Please design the rolling eye of a toy robot. A child pushes it onto the end of a beam, spins it with a finger and tips it a little for expression.

The datum is the centre of the beam's end ball, with "ahead" pointing away from the beam. The ball is 17 mm across, with a flat 6 mm above and below, and a tip flat 5.8 mm ahead. A hole in that tip is the pupil, so it must stay visible. The 8 × 12 mm shank starts 6 mm behind. The head is an upright cylinder of 12 mm radius, whose axis lies 18 mm behind and 16 mm to one side. The other eye's centre is 32 mm away on that side.

The rim should accept the system's 4 mm studs, up to 2.2 mm long. The eye carries only itself, but must survive being pulled off and put back by children, and cars at 50 °C. Quantity: 300 a year, without tooling.

An open ring leaves the pupil in view. It goes on over the ball's tip and has to snap past the equator, which would stretch a closed hoop by about 9%. Four leaf springs do the bending instead, tapered from 1.7 to 1.1 mm. Their pips sit 18° behind the equator and 90° apart, so two opposite ones always find the round part of the ball between its flats.

In front, the seat reaches 22° past the equator, so that a push can't wedge the ball in it.

The ring is 24 mm across, with room for four rim holes 2.4 mm deep between the leaves. Its rear face is 5.4 mm behind the ball's centre, which leaves about 1.5 mm to the head for tipping.

PETG filament printing avoids a mould and stands a hot car better than PLA. The rear face lies on the bed, so the leaves bend along the layers. The rear edge has a 0.7 mm chamfer, which keeps the thin wall behind the leaves on the bed. The front edges are rounded.

The model, in FreeCAD:

```python
"""Eye ring. A rounded ring that snaps over a ball from its tip."""

from math import cos, degrees, radians, sin
import FreeCAD as App
import Part
from FreeCAD import Vector

THICK = 12  # the beam and its ball, from flat to flat
HALF = THICK / 2
HOLE_D = 4
HOLE_DEPTH = 2.4
LEAD_IN = 0.3  # on studs and in holes
BALL_R = 8.5
TIP = 5.8  # ball centre to its tip flat
SLIT_W = 0.7
ROUND_R = 12
RIM_HOLES = 4
CEILING = TIP + 0.2  # where the room over the leaves ends, ahead of the ball's centre
SEAT_PLAY = 0.15  # the ball's way into the ring, on the radius
LEAF_TAPER, LEAF_GAP = 0.6, 0.5  # a curved leaf spring between each two rim holes, tapered for even stress
RING_LEAF_T = 1.7
RING_LEAF_TOP = 2
RUN_OUT, RUN_OUT_ARC = 0.9, 12  # depth and degrees of the relief over a leaf's root
LEAF_ROOT, LEAF_END, PIP_AT = 16, 75, 64  # degrees round from a rim hole
PIP_R, PIP_BELOW = 1.5, 18  # the leaf's pip, and its degrees behind the ball's equator
PIP_PRELOAD = 0.25  # 3 to 4 N a pip; snapping bends the leaf by 0.73, to 26 MPa at most; 4 N or more to pull the ring off
RING_BORE = 16.4
RING_SEAT_AT = 22  # degrees past the equator that the seat reaches, so that a push can't wedge the ball in it
RING_OUTER_EDGE, RING_INNER_EDGE = 2, 1.2
RING_REAR = 5.4  # behind the ball's centre, which leaves the ring room to tip toward the head
RING_REAR_EDGE = 0.7  # a chamfer for a round, so that the wall behind the leaves stands on the bed

ORIGIN = Vector(0, 0, 0)
Z_AXIS = Vector(0, 0, 1)


def revolved(points, arc=360):
    """A profile of (radius, z) points, turned about the z axis from +x."""
    corners = [Vector(r, 0, z) for r, z in points]
    face = Part.Face(Part.makePolygon(corners + corners[:1]))
    return face.revolve(ORIGIN, Z_AXIS, arc)


def round_rim(shape, start=0):
    """Copies of a shape, one for each rim hole."""
    return [shape.rotated(ORIGIN, Z_AXIS, start + i * 360 / RIM_HOLES) for i in range(RIM_HOLES)]


def stud_hole(d=HOLE_D, lead_in=LEAD_IN):
    """The room of a stud's hole under z = 0, with its lead-in running out past the face."""
    r = d / 2
    hole = Part.makeCylinder(r, HOLE_DEPTH - lead_in, Vector(0, 0, -HOLE_DEPTH))
    return hole.fuse(Part.makeCone(r, r + 2 * lead_in, 2 * lead_in, Vector(0, 0, -lead_in)))


def rim_holes():
    outward = App.Placement(Vector(ROUND_R, 0, 0), App.Rotation(Vector(0, 1, 0), 90))
    return round_rim(stud_hole().transformed(outward.toMatrix()))


def polar(r, angle):
    return r * cos(radians(angle)), r * sin(radians(angle))


def with_leaves(block, top, root_t):
    """A round seat, open toward -z, with four tapered leaves. However the ball is turned, the pips of two opposite ones lie
    behind its equator and draw it up into the seat; the other two stand over its flats and take over as it turns."""
    way = BALL_R + SEAT_PLAY
    tip_t = root_t - LEAF_TAPER
    wall, eaves, run_out = way + root_t + LEAF_GAP, top + LEAF_GAP, way + RUN_OUT
    pip = BALL_R + PIP_R - PIP_PRELOAD
    span = LEAF_END - LEAF_ROOT
    tip = span - degrees(SLIT_W / way)

    # over the leaf, with a roof at 45 degrees to print
    over = revolved([(HALF, top), (wall, top), (wall, eaves), (wall - CEILING + eaves, CEILING), (HALF, CEILING)], span)
    # on over its root, so that no corner lies on its stretched face
    relief = revolved([(HALF, top), (run_out, top), (HALF, top + run_out - HALF)], RUN_OUT_ARC)
    relief = relief.rotated(ORIGIN, Z_AXIS, -RUN_OUT_ARC)

    # behind the leaf and round its tip
    def at(r, angle):
        return Vector(*polar(r, angle), eaves)

    leaf_back = Part.Arc(at(way + root_t, 0), at(way + (root_t + tip_t) / 2, tip / 2), at(way + tip_t, tip))
    slit = Part.makePolygon([at(way + tip_t, tip), at(HALF, tip), at(HALF, span), at(wall, span)])
    wall_face = Part.Arc(at(wall, span), at(wall, span / 2), at(wall, 0))
    root = Part.Arc(at(wall, 0), Vector(wall - LEAF_GAP / 2, -LEAF_GAP / 2, eaves), at(way + root_t, 0))
    outline = Part.Wire([leaf_back.toShape(), slit, wall_face.toShape(), root.toShape()])
    behind = Part.Face(outline).extrude(Vector(0, 0, -THICK))
    gap = over.multiFuse([relief, behind]).removeSplitter()

    seat = revolved([(0, -THICK), (way, -THICK), (way, LEAF_GAP), (HALF, LEAF_GAP + way - HALF), (0, LEAF_GAP)])
    pip_r, pip_z = polar(pip, -PIP_BELOW)
    ball = Part.makeSphere(PIP_R)
    ball.translate(Vector(pip_r, 0, pip_z))
    part = block.cut(seat).multiFuse(round_rim(ball, PIP_AT)).removeSplitter()
    return part.cut(round_rim(gap, LEAF_ROOT)).removeSplitter()


def circles(shape, r):
    return [e for e in shape.Edges if isinstance(e.Curve, Part.Circle) and abs(e.Curve.Radius - r) < 1e-6]


bore_r = RING_BORE / 2
lip_r, lip_z = polar(BALL_R, RING_SEAT_AT)
ring = revolved([
    (HALF, lip_z + HALF - lip_r),
    (bore_r, lip_z + bore_r - lip_r),
    (bore_r, HALF),
    (ROUND_R, HALF),
    (ROUND_R, RING_REAR_EDGE - RING_REAR),
    (ROUND_R - RING_REAR_EDGE, -RING_REAR),
    (bore_r, -RING_REAR),
    (bore_r, 0),
])
ring = ring.makeFillet(RING_OUTER_EDGE, circles(ring, ROUND_R))
ring = ring.makeFillet(RING_INNER_EDGE, [e for e in circles(ring, bore_r) if abs(e.CenterOfMass.z - HALF) < 1e-6])
ring = ring.cut(Part.makeSphere(BALL_R))

part = with_leaves(ring, RING_LEAF_TOP, RING_LEAF_T)
result = part.cut(rim_holes()).removeSplitter()
Part.show(result)
```
